Two of a quadcopter's four rotors turn clockwise, seen from above. Design their propeller; 2,000 a year.

Datum: the motor's seat, with depths measured downward from it. The motor is above.

- The seat is 10 mm across. A 1.5 mm pilot stands 3 mm out of it.
- Two M2 x 8 screws, 5 mm apart, come from below and must enter the motor by 2.4 mm. Their heads are 3.5 mm across and 1.1 high.
- Duct: 103.4 mm bore at the seat's level, narrowing to about 93 mm at a depth of 6.5 and staying so to a depth of 11.
- Upward thrust of 10.7 N at 40,000 rpm, from 0.08 N m.
- Hover is near 17,000 rpm.
- It runs in spray and sometimes strikes water or sand. Owners replace it themselves.

Twisted blades in thousands, cheap enough to replace, mean injection moulding. Polycarbonate is chosen for its toughness in a strike.

Three blades make a 90 mm disc, whose tips clear the duct by about 1.8 mm. Spinning decides their thickness. A blade of 0.95 g, centred 22 mm out, pulls with 0.00095 x 0.022 x 4,190² = 370 N. On about 30 mm² near the root that is 12 MPa. Lift and the blade's sweep add bending; I estimate 45 MPa where the root flares into the hub, against a yield of 62, and a spin test must confirm it. Hover brings a fifth of that. The blade therefore thins from 4.8 mm inside the hub to 1.2 at the tip.

The hub is 11 mm across and 6.6 high. The screw heads sink in by 1 mm, which leaves 5.6 mm to clamp and 2.4 mm of screw for the motor. Two blind cores from the motor's side keep the hub from being one thick lump, which would sink as it cools.

CAD program (build123d, mm):

```python
"""Propeller CW. z = 0 is the hub's underside and z points up: the motor's seat lies at z = 6.6."""

import functools
import math
from build123d import *

M2_CLEAR = 2.2
DRAFT = 1
PILOT_D = 1.5
PROP_PITCH = 5  # T-mount: two M2 beside a 1.5 pilot
BLADES, HUB_D, HUB_H, HUB_SINK, HUB_SINK_D = 3, 11, 6.6, 1, 4
HUB_CORE_AT, HUB_CORE_D, HUB_FLOOR = 3, 2.8, 1.6
AEROFOIL = [(0.04, 0.55), (0.15, 0.9), (0.35, 1), (0.65, 0.97), (0.85, 0.85), (0.94, 0.64), (1, 0.3)]  # shares of the chord behind the leading edge, and of the thickness there
BLADE_ROWS = [
    (2.8, (-4.3, 2.1), (4.3, 4), 4.8, 0),
    (4.8, (-3.6, 1.6), (5.5, 4.7), 4, 0.1),
    (7, (-3, 1.2), (7.6, 5.5), 3.3, 0.3),
    (11, (-1.9, 0.8), (11, 6.2), 2.5, 0.6),
    (17, (-1.1, 0.7), (13.2, 6.5), 1.9, 0.8),
    (24, (-1.1, 0.8), (13.5, 6.2), 1.5, 0.8),
    (31, (-2, 1.2), (12.1, 5.4), 1.3, 0.7),
    (38, (-3.9, 1.5), (9.2, 4.5), 1.25, 0.6),
    (42, (-5.5, 1.6), (6.9, 4.1), 1.2, 0.5),
    (44.5, (-6.6, 1.7), (5.2, 3.8), 1.2, 0.4),
]


def outline(corners):
    """A face from (x, y, radius) corners."""
    points, runs = [Vector(c[0], c[1]) for c in corners], []
    for k, corner in enumerate(corners):
        at, radius = points[k], corner[2] if len(corner) > 2 else 0
        back, on = (points[k - 1] - at).normalized(), (points[(k + 1) % len(points)] - at).normalized()
        half = math.radians(back.get_angle(on)) / 2
        reach = radius / math.tan(half)
        runs.append((at + back * reach, at + (back + on).normalized() * (radius / math.sin(half) - radius), at + on * reach, radius))
    edges = []
    for (start, middle, end, radius), following in zip(runs, runs[1:] + runs[:1]):
        if radius:
            edges.append(Edge.make_three_point_arc(start, middle, end))
        if (following[0] - end).length > 1e-6:
            edges.append(Edge.make_line(end, following[0]))
    face = Face(Wire(edges))
    return face if face.normal_at().Z > 0 else -face


def turned(profile):
    """A body of revolution about z from (radius, z) corners."""
    return Solid.revolve(Plane.XZ * outline(profile), 360, Axis.Z)


ON_BASE = (Align.CENTER, Align.CENTER, Align.MIN)
LEAN = math.tan(math.radians(DRAFT))


def mean_line(row, share):
    """The point of a blade's cambered mean line that lies this share of the chord behind its leading edge."""
    along, trail, lead, _, camber = row
    return Vector(along, *lead) * (1 - share) + Vector(along, *trail) * share + (0, 0, 4 * camber * share * (1 - share))


def blade_section(row):
    upper, lower = ([mean_line(row, share) + (0, 0, side * part * row[3] / 2) for share, part in AEROFOIL] for side in (1, -1))
    runs = [math.sqrt(share) for share, _ in AEROFOIL]
    skin = Edge.make_spline([*upper[::-1], mean_line(row, 0), *lower], parameters=[*(-run for run in runs[::-1]), 0, *runs])
    return Wire([skin, Edge.make_line(lower[-1], upper[-1])])


def hub_holes():
    """Those that come from below, and those that come from the motor's side."""
    screw = turned([(0, 0), (HUB_SINK_D / 2 - 0.1, 0), (HUB_SINK_D / 2 - 0.15, HUB_SINK), (M2_CLEAR / 2 + 0.05, HUB_SINK), (M2_CLEAR / 2, HUB_H), (0, HUB_H)])
    pilot = turned([(0, HUB_H - 3.5), (PILOT_D / 2 + 0.02, HUB_H - 3.5), (PILOT_D / 2 + 0.05, HUB_H), (0, HUB_H)])
    core = turned([(0, HUB_FLOOR), (HUB_CORE_D / 2 - 0.1, HUB_FLOOR, 0.4), (HUB_CORE_D / 2, HUB_H), (0, HUB_H)])
    return [Pos(s * PROP_PITCH / 2, 0) * screw for s in (-1, 1)], [pilot, *[Pos(0, s * HUB_CORE_AT) * core for s in (-1, 1)]]


@functools.cache
def make_propeller_ccw():
    screws, cores = hub_holes()
    with BuildPart() as propeller:
        Cone(HUB_D / 2, HUB_D / 2 - HUB_H * LEAN * 0.6, HUB_H, align=ON_BASE)
        with PolarLocations(0, BLADES):
            add(Solid.make_loft([blade_section(row) for row in BLADE_ROWS]))
        add(screws + cores, mode=Mode.SUBTRACT)
    return propeller.part


with BuildPart() as propeller:
    add(make_propeller_ccw())
    mirror(about=Plane.XZ, mode=Mode.REPLACE)

result = propeller.part
```
